A plate is wanted between a spindle housing and its gear motor, which also carries electrical parts beside them. Datum: the spindle axis, seen from the front, x right, z up.

- Housing in front: 49.97 mm pilot, 2.5 long; four M5 threads at 36.5 mm radius, at 0, 90, 180 and 270°; four 10 mm pockets, 6 deep, at 35 mm radius on the diagonals, for the heads of the reducer's screws.
- Reducer behind: 60 mm square, 50 mm pilot, 3 long; four M5 threads at 35 mm radius on the diagonals. With its motor it weighs 2.2 kg and gives 11 N m, at peak 30 N m. Both pilots must be in line.
- Switch bracket in front: two M10 screws at x 98.5, z 63.5 and −34, heads 16 mm across behind.
- Connector box behind: 66 × 76, centred at x 100, z 15; M4 screws at x 60 and 140.
- An M5 earth screw near the reducer, from behind.
- The plate must not flutter where it overhangs. Dust; 50 a year.

Housing and reducer have the same pilot size, so one 50 mm bore through the plate can centre both. The pilots take 2.5 + 3 = 5.5 mm, which sets the plate at 6 mm. The bore is finished after cutting, since it lines up the drive.

I laser-cut it from 5052-H32, an aluminium that bends without cracking, here at an inside radius of 9 mm, and coat it. The bore, the threads, the faces that meet housing and reducer, and a 12 mm circle behind, round the earth screw, are masked and stay bare: paint there would spoil the drive's alignment and break the earth.

It spans x −47 to 150 and z −47 to 84. The long right side carries the box and bracket, and its top edge is bent back 32 mm to stiffen it. The upper M10 head would meet the bend, whose inside curve begins at z 69, so an 18 mm spot face is cut there. The screw's 11 mm hole reaches just to that line, and bending would pull it out of shape, so it is drilled after the bend. The 10 mm rounds at the top corners run through the thickness of the bent edge, and are milled then too.

The housing's screws enter from behind at 36.5 mm radius, outside the reducer's 30 mm half width, so the drive comes off as a unit with the plate. At 11 N m each of the four carries 75 N, and at the peak of 30 N m 205 N. The M4 and M5 threads are tapped in the plate.

The part in CadQuery (millimetres):

```python
"""Rear plate. Carries the reducer, the switch bracket and the connector; its top edge is bent back to stiffen it.

The origin is on the spindle axis, in the plate's front face. x points right, y up (the brief's z), and z to the front.
"""

import cadquery as cq

BREAK = 0.3  # broken edge at holes and on small pieces
CLEAR = {3: 3.4, 4: 4.5, 5: 5.5, 6: 6.6, 8: 9, 10: 11}
DRIVE_PILOT_D = 50
DRIVE_SCREW_R = 35
END_SCREW_R = 36.5
REAR_THICK = 6
REAR_RADIUS = 9
REAR_CORNER = 8
REAR_TOP_CORNER = 10
REAR_LEFT, REAR_DROP, REAR_TOP, REAR_FLANGE = 47, 47, 84, 32
REAR_RIGHT = 150
STUD_X, STUD_ZS = 98.5, (63.5, -34)
STUD_SEAT_D = 18  # spot face for the upper screw, at the root of the bend
EARTH_AT = (52, -35)
BOX_X = 100
BOX_Z = 15
BOX_SCREW_X = 40

BOX_SCREWS = [(BOX_X + side * BOX_SCREW_X, BOX_Z) for side in (-1, 1)]

outer = REAR_RADIUS + REAR_THICK

# the bent sheet, drawn from the side
plate = (
    cq.Workplane("YZ", origin=(-REAR_LEFT, 0, 0))
    .moveTo(-REAR_DROP, 0)
    .lineTo(REAR_TOP - outer, 0)
    .tangentArcPoint((REAR_TOP, -outer), relative=False)
    .lineTo(REAR_TOP, -REAR_FLANGE)
    .lineTo(REAR_TOP - REAR_THICK, -REAR_FLANGE)
    .lineTo(REAR_TOP - REAR_THICK, -outer)
    .tangentArcPoint((REAR_TOP - outer, -REAR_THICK), relative=False)
    .lineTo(-REAR_DROP, -REAR_THICK)
    .close()
    .extrude(REAR_LEFT + REAR_RIGHT)
)

# its rounded outline, seen from the front
trim = (
    cq.Workplane("XY", origin=(-REAR_LEFT, -REAR_DROP, 0))
    .rect(REAR_LEFT + REAR_RIGHT, REAR_DROP + REAR_TOP, centered=False)
    .extrude(-REAR_FLANGE)
    .edges("|Z").edges("<Y").fillet(REAR_CORNER)
    .edges("|Z").edges(">Y").fillet(REAR_TOP_CORNER)
)
plate = plate.intersect(trim)

seat = (
    cq.Workplane("XY", origin=(STUD_X, STUD_ZS[0], -REAR_THICK))
    .circle(STUD_SEAT_D / 2)
    .extrude(-REAR_RADIUS)
)
plate = plate.cut(seat)

# drive pilot, its edge broken at the rear
plate = (
    plate.copyWorkplane(cq.Workplane("XY"))
    .pushPoints([(0, 0)])
    .circle(DRIVE_PILOT_D / 2)
    .cutBlind(-REAR_THICK)
    .edges(cq.selectors.NearestToPointSelector((0, 0, -REAR_THICK)))
    .chamfer(BREAK)
)

plate = (
    plate.copyWorkplane(cq.Workplane("XY"))
    .polarArray(END_SCREW_R, 0, 360, 4)
    .circle(CLEAR[5] / 2)
    .cutBlind(-REAR_THICK)
    .polarArray(DRIVE_SCREW_R, 45, 360, 4)
    .circle(CLEAR[5] / 2)
    .cutBlind(-REAR_THICK)
    .pushPoints([(STUD_X, z) for z in STUD_ZS])
    .circle(CLEAR[10] / 2)
    .cutBlind(-REAR_THICK)
    .pushPoints([EARTH_AT])
    .circle(5 / 2)  # M5 through
    .cutBlind(-REAR_THICK)
    .pushPoints(BOX_SCREWS)
    .circle(4 / 2)  # M4 through
    .cutBlind(-REAR_THICK)
)

result = plate
```
